A feed-axis motor drives its machine through a timing belt, and this is the motor's pulley. Positions are measured forward from the motor's flange face.

The belt is HTD 8M, cut 60 mm wide, on 24 grooves, with its middle at 72. The shaft is 42 h6 and ends at 113. Its 12 mm key lies between 36 and 106, with its top 24 mm from the axis. A 50 mm spacer ends at 36 and backs the pulley; a 50 mm collar clamps it from the front and can reach back over the shaft's tip. At each end the pulley must hold a guide flange, 1.5 mm thick with a 52.6 mm bore, firmly against the toothed part.

Torque is 57 N m continuously and 135 N m at peak, often reversing, with oil mist about. Yearly need: 3,000.

With the back at 36 and the belt's middle at 72, the pulley is 72 mm long. Necks of 2.5 mm at each end leave 67 mm of teeth for the 60 mm belt. The 24 grooves set the outside at 59.75 mm.

That leaves little metal round a 42 mm bore. The keyway's floor is 1.8 mm from the nearest belt grooves, and its corners are 1.2 mm from the surface of the end necks. I therefore choose steel C45. At peak the key's flank pushes with 135/0.021 = 6.4 kN.

The body is turned, the keyway broached and the grooves milled, with 0.9 mm radii on the tooth tips to spare the belt. Each neck is 52.5 mm in diameter and ends in a lip that is rolled out to 53.7 mm over the guide flange. This holds the flange without screws, for which there is no room.

CAD program (FreeCAD, mm):

```python
"""Pulley. z = 0 is its front end, 108 in front of the motor's flange face, and z runs back toward the motor."""

import math
import FreeCAD as App
import Part
from FreeCAD import Vector

LEAD_IN = 0.5
SHAFT_D = 42
KEY_W = 12
HUB_KEYWAY = 3.3
GROOVES = 24
PULLEY_D = 59.75
PULLEY_L = 72
BELT_GROOVE_R, BELT_GROOVE_DEPTH, TOOTH_TIP_R = 2.7, 3.55, 0.9
PULLEY_STEP_D, PULLEY_STEP_L, PULLEY_LIP = 52.5, 2.5, 0.6
GUIDE_T = 1.5


def half_section(*corners):
    """The section of a round piece; each corner is (diameter, z)."""
    points = [Vector(d / 2, 0, z) for d, z in corners]
    return Part.Face(Part.makePolygon(points + points[:1]))


def polar(radius, angle):
    return Vector(radius * math.cos(angle), radius * math.sin(angle), 0)


def pulley_section():
    outer_r = PULLEY_D / 2
    groove_at = outer_r - BELT_GROOVE_DEPTH + BELT_GROOVE_R
    tip_at = outer_r - TOOTH_TIP_R
    reach = BELT_GROOVE_R + TOOTH_TIP_R
    pitch = 2 * math.pi / GROOVES
    # angle from a groove's centre to the centre of the rounding beside it
    spread = math.acos((groove_at**2 + tip_at**2 - reach**2) / (2 * groove_at * tip_at))

    edges = []
    for i in range(GROOVES):
        angle = (i + 0.5) * pitch
        groove = polar(groove_at, angle)
        outer, middle, inner = [], [], []
        for a in (angle - spread, angle + spread):
            tip = polar(tip_at, a)
            to_groove = (groove - tip) * (1 / reach)
            bisector = polar(1, a) + to_groove
            bisector.normalize()
            outer.append(polar(outer_r, a))
            middle.append(tip + bisector * TOOTH_TIP_R)
            inner.append(tip + to_groove * TOOTH_TIP_R)
        bottom = polar(groove_at - BELT_GROOVE_R, angle)
        land = polar(outer_r, angle + pitch / 2)
        next_tooth = polar(outer_r, angle + pitch - spread)
        edges += [
            Part.Arc(outer[0], middle[0], inner[0]).toShape(),
            Part.Arc(inner[0], bottom, inner[1]).toShape(),
            Part.Arc(inner[1], middle[1], outer[1]).toShape(),
            Part.Arc(outer[1], land, next_tooth).toShape(),
        ]
    return Part.Face(Part.Wire(edges))


def pulley_with_ends(end):
    """The toothed body with a given rim at each end, as (diameter, distance from the end face)."""
    bore = [(SHAFT_D, LEAD_IN), (SHAFT_D + 2 * LEAD_IN, 0)]
    near = [*bore, *end]
    teeth = pulley_section().extrude(Vector(0, 0, PULLEY_L - 2 * PULLEY_STEP_L))
    teeth.translate(Vector(0, 0, PULLEY_STEP_L))
    teeth = teeth.cut(Part.makeCylinder(SHAFT_D / 2 + 2 * LEAD_IN, PULLEY_L))
    section = half_section(*near, *[(d, PULLEY_L - z) for d, z in reversed(near)])
    body = section.revolve(Vector(0, 0, 0), Vector(0, 0, 1), 360)
    pulley = teeth.fuse(body).removeSplitter()
    keyway = Part.makeBox(SHAFT_D / 2 + HUB_KEYWAY, KEY_W, 2 * PULLEY_L, Vector(0, -KEY_W / 2, -PULLEY_L / 2))
    return pulley.cut(keyway).removeSplitter()


lip, under = PULLEY_STEP_D + 2 * PULLEY_LIP, PULLEY_STEP_L - GUIDE_T  # rolled over the guide flanges

result = pulley_with_ends([(PULLEY_STEP_D, 0), (lip, under / 2), (lip, under), (PULLEY_STEP_D, under)])
Part.show(result)
```
